Design the cover of a mower's control box. It stands in rain and comes off for service.

Datum: front wall's outer face x = 0, floor's underside z = 0, middle y = 0. The cover rests on a front flange at z 223.5 and a rear lip at x 272.5. The box is 750 wide. Its 1.5 mm side walls end 2.8 below the cover, sealed by foam tape 9 wide; their edges slope from (198, 221) to (270, 141). A heat shield stands at x −3.5.

M6 nuts: top x 19, y 0, ±330; rear z 29, y 0, ±295.

Top: beacon at x 120, y 0 (18 mm hole, three M4 on 108); stop button, 22 mm, at x 146, y −89.

Slope, one row: 28 mm meters at y −156, −92; rocker switch 28.5 × 13 at −28; 22 mm holes at 25, 88, 185.

300 a year.

A single 1.5 mm DC01 sheet follows the box: rear face, sloping panel, top and an 18 mm front lip. It is laser-cut with all its openings and takes three folds. Because the side walls belong to the box, the ends stay open and no corner needs welding.

The lip stands 1 mm clear of both the box and the heat shield, so the cover lifts straight off.

It is 757.5 mm wide. Each end overhangs its wall by 3.75 mm and sheds water there as a drip edge, and the wall's edge meets the middle of the 9 mm tape.

The panel slopes at 48 degrees and is 110 mm long, with the switches and meters in one row at half its length. Holes of 7 mm give the M6 screws some play against six nuts spread over two faces.

It weighs 473 × 757.5 × 1.5 mm³ of steel, about 4.2 kg, which one person can lift.

The part in build123d (millimetres):

```python
"""Lid, in the machine's coordinates: the brief's datum lies at x = 328, y = 0, z = 385."""

import math
from functools import cache
from build123d import *

LIGHT = 1.5
TUBE_H = 50
CLEAR = {3: 3.4, 4: 4.5, 5: 5.5, 6: 6.6, 8: 9, 10: 11, 12: 13.5, 16: 16.5}  # clearance holes
RAIL_Z = 360
RAIL_TOP = RAIL_Z + TUBE_H / 2
BOX_FRONT, BOX_REAR, BOX_W, BOX_TOP, SLOPE_X, SLOPE_Z = 328, 602, 750, 610, 528, 528
LID_LIP = 18
LID_PLAY = 1
LID_HOLE = 7
LID_FRONT = BOX_FRONT - LIGHT - LID_PLAY
GASKET_W = 9
LID_W = BOX_W - LIGHT + GASKET_W  # the lid's ends are drip edges, and each wall meets the middle of its tape
LID_TOP_SCREWS, LID_REAR_SCREWS = [(347, y) for y in (-330, 0, 330)], [(y, 414) for y in (-295, 0, 295)]
BEACON_AT, BEACON_PCD, STOP_AT = (448, 0), 108, (474, -89)
PANEL_ROW = 55  # down the slope
METER_Y = (-156, -92)
ROCKER_Y = -28
START_Y = 25
LIGHT_Y = 88
ISOLATOR_Y = 185
METER_D, BUTTON_D, ROCKER_CUT = 28, 22, (28.5, 13)


def outline(*corners):
    """A face through corners (x, y) or (x, y, radius)."""
    points = [Vector(c[0], c[1]) for c in corners]
    runs = []
    for k, corner in enumerate(corners):
        here, radius = points[k], corner[2] if len(corner) > 2 else 0
        back, on = (points[k - 1] - here).normalized(), (points[(k + 1) % len(points)] - here).normalized()
        half = math.acos(max(-1, min(1, back.dot(on)))) / 2
        reach = radius / math.tan(half)
        runs.append((here + back * reach, here + (back + on).normalized() * (radius / math.sin(half) - radius), here + on * reach) if radius else (here,))
    edges = []
    for run, following in zip(runs, runs[1:] + runs[:1]):
        if len(run) == 3:
            edges.append(Edge.make_three_point_arc(*run))
        if (following[0] - run[-1]).length > 1e-6:
            edges.append(Edge.make_line(run[-1], following[0]))
    face = Face(Wire(edges))
    return face if face.normal_at().Z > 0 else -face


def folded(thickness, *points, radius=None):
    """The section of a folded sheet: one face runs through the points, and the metal lies to their left."""
    radius = radius or thickness
    points = [Vector(*p) for p in points]
    ways = [(b - a).normalized() for a, b in zip(points, points[1:])]
    near, far = [], []
    for point, before, after in zip(points, ways[:1] + ways, ways + ways[-1:]):
        left = Vector(-before.Y - after.Y, before.X + after.X).normalized()
        other = point + left * (thickness / left.dot(Vector(-after.Y, after.X)))
        turn = before.cross(after).Z
        radii = (0, 0) if abs(turn) < 1e-9 else (radius + thickness, radius) if turn > 0 else (radius, radius + thickness)
        near.append((point.X, point.Y, radii[0]))
        far.append((other.X, other.Y, radii[1]))
    return outline(*near, *far[::-1])


def around(pcd, count, start=0):
    """Points on a pitch circle."""
    return [(pcd / 2 * math.cos(a), pcd / 2 * math.sin(a)) for k in range(count) for a in [math.radians(start + 360 * k / count)]]


def slope_plane(down, y):
    """A place on the lid's sloping panel: x runs down the slope, z out of it."""
    way = Vector(BOX_REAR - SLOPE_X, 0, SLOPE_Z - BOX_TOP).normalized()
    return Plane(Vector(SLOPE_X, y, BOX_TOP) + way * down, way, way.cross(Vector(0, 1, 0)))


BEACON_HOLES = around(BEACON_PCD, 3, 30)


@cache
def make_lid():
    with BuildPart() as lid:
        with BuildSketch(Plane.XZ):
            add(folded(LIGHT, (BOX_REAR, RAIL_TOP + 1), (BOX_REAR, SLOPE_Z), (SLOPE_X, BOX_TOP), (LID_FRONT, BOX_TOP), (LID_FRONT, BOX_TOP - LID_LIP)))
        extrude(amount=LID_W / 2, both=True)
        with BuildSketch(Plane.XY.offset(BOX_TOP)):
            with Locations(*LID_TOP_SCREWS):
                Circle(LID_HOLE / 2)
            with Locations(STOP_AT):
                Circle(BUTTON_D / 2 + 0.15)
            with Locations(BEACON_AT):
                Circle(9)  # the beacon's cable spigot
                with Locations(*BEACON_HOLES):
                    Circle(CLEAR[4] / 2)
        extrude(amount=-LIGHT, mode=Mode.SUBTRACT)
        with BuildSketch(slope_plane(PANEL_ROW, 0)):  # panel holes of 22 and 28
            with Locations(*[(0, y) for y in METER_Y]):
                Circle(METER_D / 2 + 0.15)
            with Locations(*[(0, y) for y in (START_Y, LIGHT_Y, ISOLATOR_Y)]):
                Circle(BUTTON_D / 2 + 0.15)
            with Locations((0, ROCKER_Y)):
                Rectangle(*ROCKER_CUT)
        extrude(amount=-LIGHT, mode=Mode.SUBTRACT)
        with BuildSketch(Plane.YZ.offset(BOX_REAR)):
            with Locations(*LID_REAR_SCREWS):
                Circle(LID_HOLE / 2)
        extrude(amount=-LIGHT, mode=Mode.SUBTRACT)
    return lid.part


result = make_lid()
```
